Four of these in each pipe crawler, 120 a year, tension the drive chains: each is pushed up under the lower run of a greased 25H chain by an M6 screw and must slide up to 7 mm without being dragged along by the chain. It works in a channel 11.5 mm wide between a case's floor and its cover, where the screw's axis is 4.5 mm and the chain's middle 5.5 mm from the floor; the floor has an upright groove 10.2 mm wide, 3 mm deep and 23.5 mm long, centred on the screw. Two guide horns, 28.5 mm to either side, hold the chain down, so it leaves the piece at 17° when new and 35° at full lift, and with 734 N in the run it then presses down with up to 840 N.

Steel plates slide over this piece under load, so it is acetal, which runs well on greased steel. It is milled from two sides: the crown from one, the tongue from the other.

The body is 20 mm long and 11.3 mm thick, which leaves 0.2 mm in the channel. Its crown is 4.6 mm high with a radius of 20 mm. That curve turns through 30° each side, so a new chain leaves it smoothly at 17°. At full lift the chain also bends over the crown's ends.

A tongue 10 mm wide, 13 mm high and 3 mm thick runs in the groove. It stops the chain from dragging the shoe along, and its height keeps the shoe from tipping.

The screw's tip, 4 mm across by ISO 4026, puts 840 / 12.6 = 67 MPa on the acetal on average. But the chain presses 1 mm nearer the cover than the screw's axis. Unless the channel's walls take up that tilt, only about 4.9 mm² of the tip bears, with 840 / 4.9 = 171 MPa. That is likely to leave a dent, so full lift under peak pull has to be tested.

CAD program (CadQuery, mm):

```python
"""Chain shoe. The chain slides over its crown. Up is +y; z = 0 is the face toward the case's floor, and the tongue points to -z."""

import math

import cadquery as cq

CASE_W = 18
CASE_FLOOR = 6.5
GUIDE_PLAY = 0.1
GUIDE_T = CASE_W - CASE_FLOOR - 2 * GUIDE_PLAY
SHOE_L = 20
SHOE_H = 4.6
SHOE_R = 20
TONGUE_W, TONGUE_H, TONGUE_T, TONGUE_R = 10, 13, 3, 2.5

end_h = SHOE_H - SHOE_R + math.sqrt(SHOE_R**2 - (SHOE_L / 2) ** 2)

shoe = (
    cq.Workplane("XY")
    .moveTo(-SHOE_L / 2, 0)
    .lineTo(SHOE_L / 2, 0)
    .lineTo(SHOE_L / 2, end_h)
    .threePointArc((0, SHOE_H), (-SHOE_L / 2, end_h))
    .close()
    .extrude(GUIDE_T)
)

tongue = (
    cq.Workplane("XY")
    .rect(TONGUE_W, TONGUE_H, centered=(True, False))
    .extrude(-TONGUE_T)
    .edges("|Z")
    .fillet(TONGUE_R)
)

result = shoe.union(tongue)
```
